The battery of a small quadcopter lies on a flat, smooth top plate under a strap. In hard turns and crashes it must not slide, and its soft wrapping must not chafe. This part goes between the two. It is stuck to the plate, stays there when packs are swapped, and can be peeled off when it is worn.

Measured from the craft's centre, with y to the tail, the strap openings in the plate begin at x = ±13 and run from y = -11.5 to 11.5; keep them free. An action camera's mount ends at y = -38.8. The battery weighs 230 g and presses with up to 23 N in a hard landing. Packs are swapped many times a day, outdoors, in sun and dust. Every gram costs flight time. One per craft, 5,000 a year.

Grip on a smooth wrapping and life in the sun point to rubber, and EPDM ages well outdoors. The pad is pressed and cured in a shallow mould, with the studs in one half and a flat plate as the other. Its flat underside is held on the top plate by thin double-sided acrylic tape. Tape holds poorly on bare EPDM, so the underside is cleaned and primed first.

It is 26 mm wide, up to the strap openings, and about 73 mm long, from y = -30.7 to 42. That stops 8 mm short of the camera's mount. Five windows cut its weight and leave bands of rubber along the edges and across the middle.

The base is 1.2 mm thick. On it stand square studs, 0.9 mm wide and 0.3 mm high, with grooves of about 0.4 mm between them. The studs press into the wrapping, and dust can settle in the grooves without lifting the pack. They are set at 45°, so that their edges resist sliding both forward and sideways.

CAD program (CadQuery, mm):

```python
"""Battery pad. Studded on top, so that the pack doesn't slide."""

import math

import cadquery as cq

PAD_THICK = 1.5
PAD = [(0, 38.3), (6.2, 42), (11, 42), (13, 38.5), (13, -29), (10.5, -30.7), (0, -22.6)]
PAD_CHEVRON = [(0, 33.8), (8.2, 38.6), (10, 28.6), (0, 21.8)]
PAD_REAR = [(10, 24.6), (10, 17), (2, 11.5), (2, 19.2)]
PAD_FRONT = [(2, -11.5), (10, -15.5), (10, -25.5), (2, -19.2)]
STUD_PITCH, STUD_W, STUD_H = 1.9, 0.9, 0.3


def whole(half):
    """The full outline from its right-hand half."""
    return half + [(-x, y) for x, y in reversed(half) if x]


def pair(points):
    return [points, [(-x, y) for x, y in reversed(points)]]


def rounded(points, radius, height):
    """A polygonal plate with its corners rounded."""
    return cq.Workplane("XY").polyline(points).close().extrude(height).edges("|Z").fillet(radius)


base, step = PAD_THICK - STUD_H, STUD_PITCH / 2

pad = rounded(whole(PAD), 1, base)
for w in (whole(PAD_CHEVRON), *pair(PAD_REAR), *pair(PAD_FRONT)):
    pad = pad.cut(rounded(w, 0.6, base))

# Studs stand only where they keep clear of the rim and the windows
plate = pad.solids().val()
rim = cq.Compound.makeCompound(pad.faces("<Z").wires().vals())
margin = 0.7 * STUD_W + 0.1


def has_room(x, y):
    return (
        plate.isInside((x, y, base / 2))
        and rim.distance(cq.Vertex.makeVertex(x, y, 0)) > margin
    )


grid = [(i * step, j * step) for i in range(-14, 15) for j in range(-34, 46) if (i + j) % 2 == 0]
studs = (
    cq.Workplane("XY")
    .workplane(offset=base)
    .pushPoints([(x, y) for x, y in grid if has_room(x, y)])
    .polygon(4, STUD_W * math.sqrt(2))
    .extrude(STUD_H)
)

result = pad.union(studs)
```
